- Base of a lift-off tray for 110 vials; the vials stand directly on it.
- Datum: tray axis at bench level, mm.
- Hub below: 69 flange up to height 36, then a 36 nose up to height 54, with a screw head to 58.8. Six 4 mm pins point outward at height 32, every 60°, from radius 34.5 to 39.
- The tray must seat without play however it is put down, and turn with the hub.
- Ten pocket sectors at 36° stand on it at height 41, their tops at 63. Each has a screw at radius 90 and a 3 mm peg at radius 62, 3.5° apart.
- Handle on top at height 63: two screws at ±30, and in the middle the stub of its sprue, which needs an 8 mm hole.
- A home sensor's fork at radius 50 needs a flag down to 27.5.
- Two fixed rests at radius 119.8, height 25.3, 35° apart on the needle's side.
- Load: 0.5 kg of vials; a 14 N push of the needle's foot, near the rim and beside the rests.
- 600 a year; no side actions in the tool.

Seating without play decides the middle. Under the dome hangs a ring with thirty V-notches of 60°, and the tray's own weight sinks them onto the six pins. At the ring's lower edge the notches are 7.3 mm wide on a pitch of about 7.7 mm, so hardly any crest is left to balance on. A slightly tapered socket finds the hub's nose first, with a chamfered mouth.

It is one ABS moulding with 2.4 mm walls. Notches, socket, ribs and home fin all open downward, so a plain core forms them.

The flat floor at 41 mm carries the vials. Ten ribs, 3 mm deep, stiffen it, and the rim drops to 25.5 mm, which leaves 0.2 mm over the fixed rests. The needle's push closes that gap, and the rests then bear it. They stand on that side only: elsewhere at the rim a few newtons tilt the tray until its socket jams on the nose. The dome's roof lies at 60.6 mm, clear of the hub's screw. The fin is a short arc at radius 50.

The model, in CadQuery:

```python
"""Tray dish."""

from math import radians, tan

import cadquery as cq

CLEAR = {2.5: 2.9, 3: 3.4, 4: 4.5, 5: 5.5}

wall = 2.4
root_r = wall / 2  # the radius of inside corners between walls
tray_z = 63
sector_count = 10
tray_phase = -61.4
sector_screw, sector_peg, peg_d = (90, 8), (62, 4.5), 3  # radius and angle of each
dish_r, dish_z, dish_top, dome_r = 121, 25.5, 41, 38
grip_screws = [(0, -30), (0, 30)]
vee_count, vee_angle, vee_z, vee_apex = 30, 60, 29.7, 36  # a ring of notches under the dish seats itself on the hub's pins
drive_angles = range(30, 360, 60)
sprue_room = 8  # hole for the sprue's stub under the handle
hub_nose_d = 36
hub_shoulder = 36
socket_lead_in = (1.2, 2)
tray_flag_r = 50
tray_flag_z = 27.5
tray_flag_angle = 20


def outline(points):
    """A closed outline; a third number rounds that corner."""
    corners = [p[:2] for p in points]
    sketch = cq.Sketch().polygon(corners + corners[:1])
    for x, y, *r in points:
        if r:
            sketch = sketch.vertices(cq.NearestToPointSelector((x, y, 0))).fillet(r[0]).reset()
    return sketch


def turned(profile, angle=360):
    """Revolves a profile of (radius, z) about z."""
    return cq.Workplane("XZ").placeSketch(outline(profile)).revolve(angle, (0, 0, 0), (0, 1, 0))


def level(z):
    return cq.Workplane("XY", origin=(0, 0, z))


def make_dish():
    """The vials stand on it. Its socket finds the hub, its notches then find the pins at any angle, and a fin below gives home. Heights are from the bench."""
    r, under, roof, mouth = hub_nose_d / 2 + 0.1, dish_top - wall, tray_z - wall, hub_shoulder + 1.5
    deep = vee_apex - vee_z + 0.1
    half = deep * tan(radians(vee_angle / 2))
    vee = (
        cq.Workplane("YZ", origin=(dome_r - wall - 1, 0, 0))
        .placeSketch(outline([(-half, vee_apex - deep), (half, vee_apex - deep), (0, vee_apex, 0.6)]))
        .extrude(wall + 2)
        .val()
    )
    vees = (
        cq.Workplane("XY")
        .polarArray(0, drive_angles[0], 360, vee_count)
        .eachpoint(lambda loc: vee.moved(loc))
    )
    fin = turned(
        [
            (tray_flag_r - 1, under),
            (tray_flag_r + 1, under),
            (tray_flag_r + 0.8, tray_flag_z),
            (tray_flag_r - 0.8, tray_flag_z),
        ],
        tray_flag_angle,
    ).rotate((0, 0, 0), (0, 0, 1), 180 - tray_flag_angle / 2)

    dish = turned(
        [
            (0, tray_z),
            (dome_r - 0.4, tray_z, root_r + wall),
            (dome_r, dish_top, root_r),
            (dish_r - 0.2, dish_top, 1),
            (dish_r, dish_z),
            (dish_r - wall + 0.2, dish_z),
            (dish_r - wall, under, root_r),
            (dome_r, under, root_r),
            (dome_r - 0.15, vee_z),
            (dome_r - wall + 0.25, vee_z),
            (dome_r - wall - 0.3, roof, root_r),
            (r + 2.4, roof, root_r),
            (r + 2.1, mouth),
            (r + 0.2 + socket_lead_in[0], mouth),
            (r + 0.2, mouth + socket_lead_in[1]),
            (r - 0.05, roof, root_r),
            (0, roof),
        ]
    )
    ribs = (
        level(under)
        .polarArray((dish_r + tray_flag_r + 8) / 2, tray_phase - 8, 360, sector_count)
        .rect(dish_r - tray_flag_r - 11, 1.5)
        .extrude(-3)
    )
    return (
        dish.union(ribs)
        .union(fin)
        .cut(vees)
        .copyWorkplane(level(dish_top))
        .polarArray(sector_screw[0], tray_phase + sector_screw[1], 360, sector_count)
        .circle(CLEAR[3] / 2)
        .cutBlind(-wall)
        .copyWorkplane(level(dish_top))
        .polarArray(sector_peg[0], tray_phase + sector_peg[1], 360, sector_count)
        .circle((peg_d + 0.3) / 2)
        .cutBlind(-wall)
        .copyWorkplane(level(tray_z))
        .pushPoints(grip_screws)
        .circle(CLEAR[3] / 2)
        .cutBlind(-wall)
        .copyWorkplane(level(tray_z))
        .circle(sprue_room / 2)
        .cutBlind(-wall)
    )


result = make_dish()
```
